- The handle of a drive stick on a ride-on robot, for children's and adults' hands.
- Datum: the stick's axis at the armrest plate; heights are up from it.
- It sits on a steel lever of 12 mm diameter that ends at height 56 and has a 6 mm bore for leads.
- A 4 mm pin, 24 long, runs crosswise at height 44, 6.5 mm ahead of the axis, and locks grip to lever.
- Finger button: 12 x 20 mm body, 29 mm ahead at height 87, facing forward and 17 degrees down. Thumb button: 12 mm round, 18 mm ahead at height 124, facing up. Both snap into a 3 mm wall and reach 14 mm in, under heads of 16 x 26 mm and 17 mm round; their leads go down the lever.
- A pull of 200 N by hand; sweat, cleaning.
- The rider tilts the lever 25 degrees each way.
- 300 a year.

Two buttons must snap in from outside and send their leads down through the middle. That needs pockets wider than their mouths and a slanting channel, which a simple mould can't release. At 300 a year, sintered PA12 makes it in one piece without a tool.

The outside is lofted through seven rounded sections, 22 to 32 mm wide, leaning forward towards the top to suit a fist. A 12.2 mm bore takes the lever over 36 mm. A 200 N pull at height 80 presses on it with about 4 MPa, which nylon bears easily.

The pin hole lies off the axis, so the pin cuts only into the lever's wall and leaves the leads free. Behind each button's 3 mm wall, the pocket widens by about 2 mm for the barbs and runs 19 mm deep. A 9 mm channel, tilted 15 degrees, joins the pockets to the lever.

The lofted face alone would leave the finger button's wall too thin: at height 86 it lies 1.7 mm behind the button's seat at the sides of the mouth, which would leave about 1.3 mm for the barbs and a gap under the head. So a flat pad of 17 x 27 mm, 6 mm deep, fills the grip out to the seat plane before the pockets are cut; the wall is 3 mm all round, and the whole head is backed.

The model, in build123d:

```python
"""Grip."""

from build123d import *

def face_at(origin, normal, up=(0, 0, 1)):
    """A plane whose y points up."""
    return Plane(origin, Vector(up).cross(Vector(normal)), normal)


LOW, HIGH = (Align.CENTER, Align.CENTER, Align.MIN), (Align.CENTER, Align.CENTER, Align.MAX)
UPRIGHT = Rot(0, -90, 0)
LEVER_D = 12
LEVER_TOP = 56
GRIP = [(20, 0, 22, 24), (34, -1, 27, 31), (62, -5, 30, 37), (86, -10, 29, 35), (102, -16, 32, 46), (116, -18, 31, 46), (124, -17, 24, 34)]  # z, y, width, depth
GRIP_PIN = Pos(0, -6.5, 44) * UPRIGHT  # it lies in a groove across the lever's wall, clear of the leads
TRIGGER, THUMB = face_at((0, -29, 87), (0, -1, -0.3)), Plane((0, -18, 124))
TRIGGER_BODY = (12, 20)
THUMB_BODY = 12
SWITCH_DEPTH = 14
GRIP_WALL = 3
PIN_D = 4

with BuildPart() as grip:
    for z, y, width, depth in GRIP:
        with BuildSketch(Plane.XY.offset(z)):
            with Locations((0, y)):
                RectangleRounded(width, depth, 0.42 * width)
    loft()
    with Locations(TRIGGER):
        Box(TRIGGER_BODY[0] + 5, TRIGGER_BODY[1] + 7, 6, align=HIGH)  # pad that fills the face out to the finger button's seat
    with Locations((0, 0, LEVER_TOP)):
        Cylinder(LEVER_D / 2 + 0.1, LEVER_TOP, align=HIGH, mode=Mode.SUBTRACT)
    with Locations(GRIP_PIN):
        Cylinder(PIN_D / 2, 60, mode=Mode.SUBTRACT)
    with Locations(Pos(0, 0, LEVER_TOP - 2) * Rot(15, 0, 0)):
        Cylinder(4.5, 56, align=LOW, mode=Mode.SUBTRACT)  # way for the leads
    with Locations(TRIGGER):
        Box(TRIGGER_BODY[0] + 5, TRIGGER_BODY[1] + 7, 20, align=LOW, mode=Mode.SUBTRACT)
        Box(*TRIGGER_BODY, GRIP_WALL, align=HIGH, mode=Mode.SUBTRACT)
    with Locations(TRIGGER.offset(-GRIP_WALL)):
        Box(TRIGGER_BODY[0] + 2, TRIGGER_BODY[1], SWITCH_DEPTH + 5, align=HIGH, mode=Mode.SUBTRACT)
    with Locations(THUMB):
        Cylinder(THUMB_BODY / 2, GRIP_WALL, align=HIGH, mode=Mode.SUBTRACT)
    with Locations(THUMB.offset(-GRIP_WALL)):
        Cylinder(THUMB_BODY / 2 + 1.2, SWITCH_DEPTH + 5, align=HIGH, mode=Mode.SUBTRACT)

result = grip.part
```
